The armature of a gas valve hovers at part lift all day. Its lower end needs a guide that has no friction.

Measured from the valve's axis and the ledge that carries the guide:

- The guide's rim is clamped on the ledge, between diameters 18 and 22 mm, in a 22 mm bore.
- Its centre is clamped to the armature between two faces of 8 mm diameter, on a 5.46 mm pilot.
- The centre is level with the rim when the valve is shut, and rises up to 0.75 mm.
- The armature has 0.25 mm of air around it and must not touch.
- The guide may add no more than 1.5 N at full lift.
- Dry nitrogen, 0 to 50 °C, continuous small movements.
- 1,500 a year.

A thin disc with spiral arms is soft along the axis and stiff across it. I use 0.15 mm spring strip of stainless 301.

Three slots, each 0.6 mm wide, leave three arms 1.2 mm wide and about 14 mm long. Treated as straight beams, they add about 0.6 N at full lift. The bending stress is 3Etδ/L² = 3 × 193,000 × 0.15 × 0.75/14² = 330 MPa, modest for hard strip. The curve adds some twist, so fatigue life is still to be tested.

The slots stay between diameters of about 9.2 and 17.7 mm, clear of both clamps. The outside is 21.96 mm and the hole 5.48 mm. Together they let the centre shift by about 0.03 mm, well inside the air gap.

Laser cutting suits the pattern without a tool, and electropolishing smooths the cut edges, where cracks would start.

CAD program (CadQuery, mm):

```python
"""Flat spring. Three spiral arms centre the armature's lower end without friction."""

from math import cos, radians, sin, sqrt
import cadquery as cq

PLAY = 0.04
TUBE_SEAT_D = 22
STUD_GLAND = (5.5, 3)
FLAT_D, FLAT_T = TUBE_SEAT_D - PLAY, 0.15
ARM_R, ARM_PITCH, ARM_SLOT = 5.8, 1.8, 0.6


def spiral(angle, side):
    """Point on one edge of the spiral slot: side -1 is the inner edge, 1 the outer."""
    if angle <= -30:
        x, y, r = ARM_PITCH / sqrt(3), 0, ARM_R
    else:
        x, y, r = -ARM_PITCH / sqrt(12), ARM_PITCH / 2, ARM_R + ARM_PITCH
    r += side * ARM_SLOT / 2
    return x + r * cos(radians(angle)), y + r * sin(radians(angle))


slot = (
    cq.Workplane("XY")
    .moveTo(*spiral(-150, -1))
    .threePointArc(spiral(-90, -1), spiral(-30, -1))
    .threePointArc(spiral(30, -1), spiral(90, -1))
    .tangentArcPoint(spiral(90, 1), relative=False)
    .threePointArc(spiral(30, 1), spiral(-30, 1))
    .threePointArc(spiral(-90, 1), spiral(-150, 1))
    .tangentArcPoint(spiral(-150, -1), relative=False)
    .close()
    .extrude(FLAT_T)
)

part = (
    cq.Workplane("XY")
    .circle(FLAT_D / 2)
    .circle((STUD_GLAND[0] - PLAY / 2) / 2)
    .extrude(FLAT_T)
)
for angle in (0, 120, 240):
    part = part.cut(slot.rotate((0, 0, 0), (0, 0, 1), angle))

result = part
```
